Two 6903 bearings, 17 × 30 × 7 mm, carry a rover's wheel axle in one plain 30 mm housing bore. The axle's shoulder and a circlip enclose both inner rings and whatever lies between them, in a length of 32.8 mm. The wheel's side load of about 80 N must pass from ring to ring without squeezing the balls. The axle's journal is 17.01 mm with a 0.5 mm chamfer on its nose; it is pressed in last, through both bearings, when nobody can reach the space between them. Four sets are built a year.

What is missing is a distance tube between the inner rings. Its length is 32.8 − 2 × 7 = 18.8 mm, and both ends must be square, so it is turned and bored from 6061-T6 bar.

The tube is 20 mm outside, which touches only the inner rings, and 17.2 mm inside, so the axle slides through it and presses only in the bearings. Its section of 82 mm² carries 80 N at 1 MPa.

Left loose, such a tube would drop to the bottom of the bore and block the axle. A collar of 29.4 mm diameter holds it within 0.3 mm of centre, and the axle's 0.5 mm chamfer then finds the way in. The collar is 3 mm wide and starts 1.5 mm from one end, so it stays clear of the outer ring.

CAD program (FreeCAD, mm):

```python
"""Bearing spacer. Between the inner rings, so that pressing the axle in doesn't load the balls; its collar centres it in the bore."""

import FreeCAD as App
import Part
from FreeCAD import Vector

PLATE = 6.35  # whole thickness of the housing's cover; what exceeds COVER_T is a spigot in the bearing bore
MOTOR_X = 5
MOTOR_PLATE_T = 4
COVER_T = 4.75
HOUSING_L = 46
HOUSING_LIP = (28, 11.5)
HOUSING_X = MOTOR_X + MOTOR_PLATE_T
WHEEL_BEARING, BEARING_FLOAT = (17, 30, 7), 0.1  # 6903
COVER_X = HOUSING_X + HOUSING_L
AXLE_STEP = COVER_X - (PLATE - COVER_T) - BEARING_FLOAT
WHEEL_BEARING_X = (HOUSING_X + HOUSING_LIP[1], AXLE_STEP - WHEEL_BEARING[2])
RING_SPACER = (20, 17.2, WHEEL_BEARING_X[1] - WHEEL_BEARING_X[0] - WHEEL_BEARING[2])  # outside, bore, length
RING_COLLAR = (29.4, 1.5, 4.5)  # diameter, from, to


(outer, bore, length), (collar, low, high) = RING_SPACER, RING_COLLAR
spacer = Part.makeCylinder(outer / 2, length)
spacer = spacer.fuse(Part.makeCylinder(collar / 2, high - low, Vector(0, 0, low))).removeSplitter()
spacer = spacer.cut(Part.makeCylinder(bore / 2, length + 2, Vector(0, 0, -1)))

result = spacer
Part.show(result)
```
